- Soft edge round the front and sides of an indoor robot's base. It must pass a light knock on to a switch strip behind it. 150 a year.
- Datum: x backward from the drive axle, y from the centre plane, z from the floor.
- Base skin: nose at x = -268, half width 224, front corners of 100 mm radius. A separate strip covers the rear within y = ±168.
- Chassis underside at z = 36, with 5.5 mm holes at (-251, ±74), (-122, ±211) and (162, ±211). Over each hole stands a plastic fixing block of the base covers, which takes a 3.9 mm tapping screw from below.
- Switch strip on the skin: 2.2 mm thick, z = 56 to 66, ahead of x = -215.
- A light strip starts at z = 70.3.
- Wheel arches rise up to 5 mm from the skin within 106 mm of the axle, from z = 51 up.
- Tyres: x = ±83, out to y = 208, moving 15 mm up and down.
- Floor edges of 5 mm pass beneath; speed 0.8 m/s.

A knock has to reach the switch from any direction at the nose, so the bumper is one soft piece, moulded in rubber. An extruded strip with a flange would have to be notched at the corners and cut to dip under the arches.

The wall runs from z = 31 to 70. It is 4.8 mm thick at the foot and about 4 mm at the top, as its outside leans in with the skin and its inside is upright. Over the switch it is thinned from inside to 2.65 mm, and to 2.4 mm at the switch's upper edge, so that a light push at that height gets through. This rebate is open at the top, and the mould needs no slide for it.

An upright leg or wall wouldn't press a plain face there first. It would meet it at z = 39, which stands 0.4 to 0.6 mm further out than the face over the switch and has the skin only 0.3 mm behind it, so thick rubber would have to be squeezed before the switch is. The face therefore has a rib 2 mm proud from z = 59 to 63, as long as the switch. It stands about 1.5 mm ahead of the face at z = 39, and the wall above and below it stays thin enough to give. The rib flexes out of the mould as the windows do.

Beside the wheels the top edge drops to z = 50, under the raised arches. A 5 mm flange reaches 20 mm inward beneath the chassis and has six 6 mm holes for sleeved screws, so tightening doesn't crush the rubber. Within x = ±88 the flange is cut back to y = ±212 for the tyres.

The lower outer edge has an 8 mm radius. Shallow 1 mm windows at nose and corners flex out of the mould.

The part in CadQuery (millimetres):

```python
"""Bumper."""

import cadquery as cq
from math import asin, cos, degrees, pi, sin

LEFT, RIGHT = SIDES = (-1, 1)
FRONT, REAR = -1, 1
FAR = 400
BASE_Z, BASE_NOSE, BASE_TAIL, BASE_HALF = (40, 253), (-268, -263), (232, 227), (224, 220)
BASE_RADII = (700, 100, 45, 1500)
WALL = 3
BOND = 0.1
REAR_SEAM = 168  # half width of the rear covers
BUMPER_Z, BUMPER_TOP, BUMPER_LOW, BUMPER_WALL, BUMPER_FLANGE = 31, 70, 50, 5, 20
BUMPER_DIP, BUMPER_RAMP = 113, 24
LIMITER = (6, 12, 4.5)  # sleeve under each bumper screw: outside, flange, length
BUMPER_WINDOW = (-238, -178, 51, 10)  # from x, to x, a height 2 above its middle, width
BUMPER_EYE = (12, 49)  # round window in its nose: diameter, height
BUMPER_RIB_Z, BUMPER_RIB = (59, 63), 2  # rib over the switch: heights, how far it stands out
SWITCH_STRIP_Z, SWITCH_STRIP_END = (56, 66), -215
BLOCK = (18, 24, 12)
BLOCK_HOLE = 10
CHASSIS_Z = (36, 39)


def at_height(z):
    f = (z - BASE_Z[0]) / (BASE_Z[1] - BASE_Z[0])
    return [a + (b - a) * f for a, b in (BASE_NOSE, BASE_TAIL, BASE_HALF)]


def end_of(z, way, inset=0):
    """Tip, half width, crown radius, corner radius, and the angle at which the two meet, of the nose or the tail."""
    nose, tail, half = at_height(z)
    crown, corner = BASE_RADII[:2] if way == FRONT else BASE_RADII[:1:-1]
    return (nose if way == FRONT else tail) - way * inset, half - inset, crown - inset, corner - inset, asin((half - corner) / (crown - corner))


def round_end(z, way, angle, inset=0):
    """The point of the nose or tail whose normal makes that angle with the x axis."""
    tip, _, crown, corner, meet = end_of(z, way, inset)
    a = min(angle, meet)
    return tip - way * (crown - (crown - corner) * cos(a) - corner * cos(angle)), (crown - corner) * sin(a) + corner * sin(angle)


def on_end(z, y, way, inset=0):
    """A place on the nose or tail; its x axis points into the robot."""
    _, half, crown, corner, meet = end_of(z, way, inset)
    angle = asin(abs(y) / crown) if abs(y) < crown * sin(meet) else asin(1 - (half - abs(y)) / corner)
    turn = degrees(angle) * (1 if y > 0 else -1)
    return cq.Location((round_end(z, way, angle, inset)[0], y, z), (0, 0, -turn if way == FRONT else 180 + turn))


def on_side(z, x, side, inset=0):
    return cq.Location((x, side * (at_height(z)[2] - inset), z), (0, 0, -90 * side))


def plan(z, inset=0):
    """The skin's outline at a height, drawn in by inset."""
    (tip, joint, mid, side), (tip2, joint2, mid2, side2) = [
        [round_end(z, way, a, inset) for a in (0, end_of(z, way, inset)[4], pi / 4, pi / 2)] for way in (FRONT, REAR)
    ]

    def other(p):
        return p[0], -p[1]

    return (
        cq.Workplane("XY", origin=(0, 0, z))
        .moveTo(*other(joint))
        .threePointArc(tip, joint)
        .threePointArc(mid, side)
        .lineTo(*side2)
        .threePointArc(mid2, joint2)
        .threePointArc(tip2, other(joint2))
        .threePointArc(other(mid2), other(side2))
        .lineTo(*other(side))
        .threePointArc(other(mid), other(joint))
        .close()
    )


def hull(inset=0, heights=(BASE_Z[0] - 50, BASE_Z[1] + 50)):
    return cq.Workplane(obj=cq.Solid.makeLoft([plan(z, inset).val() for z in heights], True))


def layer(outer, inner):
    return hull(outer).cut(hull(inner))


def block(x, y, z):
    """A box between two x, two y and two z."""
    return cq.Workplane(origin=tuple(sum(span) / 2 for span in (x, y, z))).box(*(abs(b - a) for a, b in (x, y, z)))


def base_blocks(z, last):
    """Places of the fixing blocks on front cover, left and right cover and rear cover."""
    ends = [[on_end(z, side * y, way, WALL + 0.25) for side in SIDES] for way, y in ((FRONT, 75), (REAR, 100))]
    sides = [on_side(z, x, side, WALL + 0.15) for side in SIDES for x in (-122, last)]
    return ends[0] + sides + ends[1]


def screw_points(blocks, hole=BLOCK_HOLE):
    return [(place * cq.Location((hole, 0, 0))).toTuple()[0][:2] for place in blocks]


CHASSIS_BLOCKS = base_blocks(CHASSIS_Z[1] + BLOCK[2] / 2, 162)
BUMPER_SCREWS = screw_points(CHASSIS_BLOCKS[:6])

ramp, dip = BUMPER_DIP + BUMPER_RAMP, BUMPER_DIP
x0, x1, window_z, window_h = BUMPER_WINDOW

bumper = hull(-BUMPER_WALL, (BUMPER_Z, BUMPER_TOP)).faces("<Z").edges().fillet(8)
bumper = bumper.cut(plan(CHASSIS_Z[0], -0.2).extrude(BUMPER_TOP))
bumper = bumper.cut(plan(BUMPER_Z - 1, BUMPER_FLANGE).extrude(10))
bumper = bumper.cut(block((-88, 88), (-212, 212), (0, BUMPER_LOW)))  # room for the tyres
bumper = bumper.cut(
    cq.Workplane("XZ")
    .polyline([(-ramp - 6, BUMPER_TOP + 5), (-dip, BUMPER_LOW), (dip, BUMPER_LOW), (ramp + 6, BUMPER_TOP + 5)])
    .close()
    .extrude(FAR, both=True)
    .edges("|Y and <Z")
    .fillet(8)
)

# rebate for the ribbon switch
rebate = plan(SWITCH_STRIP_Z[0] - BOND, -2.35).extrude(BUMPER_TOP)
bumper = bumper.cut(rebate.intersect(block((-FAR, SWITCH_STRIP_END + 2), (-FAR, FAR), (0, FAR))))

# rib that an upright leg or wall meets first; it is rooted 1 mm deep in the wall
rib = layer(-BUMPER_WALL - BUMPER_RIB, 1 - BUMPER_WALL)
bumper = bumper.union(rib.intersect(block((-FAR, SWITCH_STRIP_END), (-FAR, FAR), BUMPER_RIB_Z)))

# corner windows
skin = layer(-BUMPER_WALL - 2, 1 - BUMPER_WALL)
bumper = bumper.cut(skin.intersect(block((x0, x1), (-FAR, FAR), (window_z - window_h / 2 - 2, window_z + window_h / 2 - 2))))

# nose window
eye = cq.Workplane("YZ").center(0, BUMPER_EYE[1]).circle(BUMPER_EYE[0] / 2).extrude(-FAR)
bumper = bumper.cut(skin.intersect(eye))

bumper = bumper.cut(block((0, FAR), (-REAR_SEAM, REAR_SEAM), (0, FAR)))  # the rear cover has a strip of its own
bumper = bumper.cut(cq.Workplane("XY").pushPoints(BUMPER_SCREWS).circle(LIMITER[0] / 2).extrude(CHASSIS_Z[0]))

result = bumper
```
